Three wire splices lie in neighbouring slots of an alternator core, 20° apart, and this part keeps them and their wires away from the spinning rotor. Take the core's rotor-side face and the crank axis as datums. The splices are 6 mm thick, centred at R61.2, and reach 21 mm into the slots, which are 8.6 mm wide at R66. Loose wires cross at R47 to R56 and stand up to 5.6 mm off the face where they pass the splices' slots. Over the teeth on either side of these slots they rise to 7.1 mm. A rim from R46.6 to R48 is 3 mm high. The core offers three 4.2 mm holes at R42.25, in line with the slots. The cup's floor turns 12 mm off the face. Oil reaches 150 °C and the wires 185 °C, with engine vibration; 100,000 are made a year.

It has to bridge the wires, then turn down behind the splices, so I make a web with three bent fingers as one PPS-GF40 moulding, which stands the heat and insulates.

The underside is hollowed to 6.3 mm, 0.7 mm above the highest wires in line with the slots. Each finger swells to a domed knuckle, 8.4 mm off the core and 3.6 mm from the cup's floor. It continues as a leg, 2.8 mm thick at the knuckle, 24 mm into the slot. The leg's inner face starts at R64.7, at least 0.5 mm outside the splice, so a loose splice meets the leg before the rotor.

Two tapered pegs, 3.9 mm at the root, locate it in the outer holes. A rivet through the middle one clamps it, with its seat sunk below the knuckles. The web is scalloped between the fingers, where the wires rise past its underside. The mould has two halves and no slides, parted along the underside, with 1° of draft on most walls.

CAD program (CadQuery, mm):

```python
"""Lead retainer. z = 0 is the core's rotor-side face and +z runs into the slots, so heights off the face are negative."""

import cadquery as cq
from math import cos, radians, sin

POLES = 18
PITCH = 360 / POLES
OUTER_R = 75
HOLE_CIRCLE = 84.5
PEG_HOLE_D = 4.2
LEAD_SLOTS = [180 + k * PITCH for k in (-1, 0, 1)]
RIM_R = 46.6
FOOT_R, FOOT_H, BRIDGE_R, BRIDGE_H, BRIDGE_SPAN = 37.7, 2, 42.6, 7.9, 53
WEB_R, WAIST_R, SCALLOP_W, FLANK_L = 46.5, 54.5, 13.6, 13.5
FINGER_H, FINGER_R, FINGER_T, KNUCKLE_R, KNUCKLE_W = 8.4, 67.5, 2.8, 7, 6.8
NECK_H, PALM_R, PALM_H, BLEND_R, BACK_R = 6.3, 59, 5.1, 0.8, 2.3
KNEE = KNUCKLE_R - FINGER_H
LEG_TO, PEG_L = 24, 4
RIVET_SEAT = 5.6
RIVET_HEAD_D = 7.6
RIVET_NECK_R = 0.5
RIVET_HOLE_D = 4.7
RIVET_D = PEG_HOLE_D + 0.08  # the rivet's shank; its knurl is 4.5 over the crests


def polar(r, angle, z=0):
    return (r * cos(radians(angle)), r * sin(radians(angle)), z)


def turned(points, corners):
    """The solid turned about Z from a section of r, z points, with the given corners rounded."""
    section = cq.Sketch().polygon([*points, points[0]])
    for corner, radius in corners.items():
        section = section.reset().vertices(cq.selectors.NearestToPointSelector(corner)).fillet(radius)
    return cq.Workplane("XZ").placeSketch(section.reset()).revolve(360, (0, 0, 0), (0, 1, 0))


def under_retainer(*beyond):
    """The room from the foot over the rim and the loose wires to the knees, and on to the points beyond: r, z."""
    inside, palm = FINGER_R - FINGER_T, -PALM_H
    corners = {(RIM_R - 0.35, -NECK_H): BLEND_R, (WAIST_R - 1, -NECK_H): 5, (PALM_R, palm): 5, (inside, palm): 3.5}
    return turned([(0, 0), (RIM_R - 0.7, 0), *corners, (inside, KNEE), *beyond, (0, beyond[-1][1])], corners)


def make_retainer():
    dome, bend = KNUCKLE_W / 2, FINGER_R - KNUCKLE_R
    room = under_retainer((FINGER_R - FINGER_T + 0.3, LEG_TO + 1))
    # A finger swells to a domed knuckle and turns into its slot, as a leg that keeps the splice from the rotor
    knuckle = (
        cq.Workplane("YZ", origin=(bend, 0, KNEE))
        .moveTo(0, dome - KNUCKLE_R)
        .circle(dome)
        .revolve(90, (0, 0, 0), (-1, 0, 0))
    )
    back = cq.Workplane("YZ", origin=(bend, 0, dome - FINGER_H)).circle(dome).extrude(WEB_R - bend, taper=3.5)
    leg = cq.Workplane("XY", origin=(FINGER_R - dome, 0, KNEE)).circle(dome).extrude(LEG_TO - KNEE, taper=1)
    finger = knuckle.union(back).union(leg)

    # Web, scalloped between the fingers' roots
    scallops, flanks = [
        [
            cq.Location(polar(WAIST_R, angle), (0, 0, 1), angle)
            for angle in (LEAD_SLOTS[1] - spread, LEAD_SLOTS[1] + spread)
        ]
        for spread in (PITCH / 2, 3 * PITCH / 2)
    ]
    plan = (
        cq.Sketch()
        .circle(WAIST_R)
        .push(scallops)
        .ellipse(WAIST_R - WEB_R, SCALLOP_W / 2, mode="s")
        .reset()
        .push(flanks)
        .ellipse(FLANK_L, SCALLOP_W / 2, mode="s")
        .reset()
        .clean()
    )
    web = (
        cq.Workplane("XY")
        .placeSketch(plan)
        .extrude(-BRIDGE_H, taper=1)
        .faces("<Z")
        .edges("not %CIRCLE")
        .fillet(BACK_R)
    )
    sides = [polar(2 * OUTER_R, 180 + way * BRIDGE_SPAN / 2) for way in (-1, 1)]
    span = (
        cq.Sketch()
        .polygon([(0, 0), *sides, (0, 0)])
        .circle(FOOT_R, mode="s")
        .vertices(">X")
        .fillet(3)
        .reset()
    )
    bridge = cq.Workplane("XY", origin=(0, 0, 1)).placeSketch(span).extrude(-FINGER_H - 2, taper=1)
    retainer = web.intersect(bridge)

    # Step down to the foot
    step = turned(
        [(0, -FOOT_H), (BRIDGE_R, -FOOT_H), (BRIDGE_R + 1, -FINGER_H), (0, -FINGER_H)],
        {(BRIDGE_R, -FOOT_H): BLEND_R},
    )
    retainer = retainer.cut(step)
    for angle in LEAD_SLOTS:
        retainer = retainer.union(finger.rotate((0, 0, 0), (0, 0, 1), angle))
    retainer = retainer.cut(room)

    # Rivet boss, its seat and the locating pegs
    rivet = polar(HOLE_CIRCLE / 2, LEAD_SLOTS[1], -RIVET_SEAT)
    boss = cq.Workplane(
        obj=cq.Solid.makeCone(
            RIVET_HEAD_D / 2 + 0.1, RIVET_HEAD_D / 2 + 0.4, RIVET_SEAT - 1, angleDegrees=240
        )
    )
    seat = cq.Workplane("XY", origin=rivet).circle(RIVET_HEAD_D / 2 + 0.3).extrude(-FINGER_H)
    retainer = (
        retainer.union(boss.rotate((0, 0, 0), (0, 0, 1), -120).translate(rivet))
        .cut(seat)
        .copyWorkplane(cq.Workplane(cq.Plane(rivet, (1, 0, 0), (0, 0, -1))))
        .pushPoints([(0, 0)])
        .cskHole(RIVET_HOLE_D, RIVET_D + 2 * RIVET_NECK_R, 90, RIVET_SEAT)
    )
    for angle in LEAD_SLOTS[::2]:
        peg = cq.Solid.makeCone(
            PEG_HOLE_D / 2 - 0.15, PEG_HOLE_D / 2 - 0.4, PEG_L, cq.Vector(*polar(HOLE_CIRCLE / 2, angle))
        )
        retainer = retainer.union(cq.Workplane(obj=peg))
    return retainer


result = make_retainer()
```
